Please design the piece that joins a bought wheel to a gear motor on a small indoor robot. Each robot has two, so we need four a year.

Measure along the axle from the motor's face. The shaft is 8 mm thick and 20 mm long, with a flat 3 mm from its axis between 5 and 20 mm. A 3 mm plate covers the motor's face. On it sit four screw heads, 5.7 mm across, on a 28 mm circle, reaching 4.7 mm.

The wheel's web is 4 mm thick, and its inner face must lie at 17 mm. It has a 14 mm centre hole and four 4.5 mm holes on a 30 mm circle. The tyre's middle is at 20 mm.

The motor gives up to 1.5 N m in both directions, and the wheel bears up to 28 N, or about 60 N for a moment when the robot is struck from above. The wheel must come off without disturbing the motor.

Everything that matters here is concentric, so the piece is turned from 6061-T6 bar and reamed to 8.02 mm, a slip fit on the shaft.

It starts 4 mm from the motor's face, 1 mm clear of the plate. The first 8 mm are a 20 mm boss, which passes inside the ring of screw heads with about 1 mm to spare. An M4 grub screw through the boss, 8 mm from the motor's face, bears on the shaft's flat.

A 40 mm flange, 5 mm thick, ends at 17 mm as the wheel's seat. A 13.9 mm spigot as long as the web is thick centres the wheel; the screws clamp it and pass on the torque. They enter four M4 threads on the 30 mm circle. At full torque each carries 1.5 / (4 × 0.015) = 25 N. Taking out these four frees the wheel and leaves the hub on its shaft.

The model, in OpenSCAD:

```openscad
// Hub.

$fn = 96;
eps = 0.01;

BORE_CHAMFER = 0.4;
HUB_Z = 4;
HUB_BOSS = 20;
HUB_BOSS_L = 8;
HUB_FLANGE = 40;
HUB_FLANGE_T = 5;
HUB_SPIGOT = 13.9;
HUB_SPIGOT_L = 4;
HUB_PCD = 30;
HUB_BORE = 8.02;
HUB_GRUB_Z = HUB_Z + HUB_BOSS_L / 2;
WEB_Z = HUB_Z + HUB_BOSS_L + HUB_FLANGE_T;

HUB_STEPS = [
    [HUB_BOSS, HUB_Z, HUB_Z + HUB_BOSS_L],
    [HUB_FLANGE, HUB_Z + HUB_BOSS_L, WEB_Z],
    [HUB_SPIGOT, WEB_Z, WEB_Z + HUB_SPIGOT_L]
];

// A round piece about z from [diameter, from, to] steps, chamfered at both ends.
module turned(steps, lead = 0.4) {
    outline = [for (s = steps) for (z = [s[1], s[2]]) [s[0] / 2, z]];
    last = len(outline) - 1;
    r0 = outline[0][0];
    z0 = outline[0][1];
    r1 = outline[last][0];
    z1 = outline[last][1];
    rotate_extrude()
        polygon(concat(
            [[0, z0], [r0 - lead, z0], [r0, z0 + lead]],
            [for (i = [1 : last - 1]) outline[i]],
            [[r1, z1 - lead], [r1 - lead, z1], [0, z1]]
        ));
}

// A through bore from z0 to z1, with its chamfers at both mouths.
module bore(diameter, z0, z1, lead) {
    r = diameter / 2;
    rotate_extrude()
        polygon([
            [0, z0 - eps], [r + lead + eps, z0 - eps], [r, z0 + lead],
            [r, z1 - lead], [r + lead + eps, z1 + eps], [0, z1 + eps]
        ]);
}

module bolt_circle(diameter) {
    for (a = [45 : 90 : 315])
        translate([diameter / 2 * cos(a), diameter / 2 * sin(a), 0])
            children();
}

difference() {
    turned(HUB_STEPS);
    bore(HUB_BORE, HUB_Z, WEB_Z + HUB_SPIGOT_L, BORE_CHAMFER);
    bolt_circle(HUB_PCD)
        cylinder(r = 2, h = 2 * WEB_Z);
    translate([0, 0, HUB_GRUB_Z])
        rotate([0, 90, 0])
            cylinder(r = 2, h = HUB_BOSS);
}
```
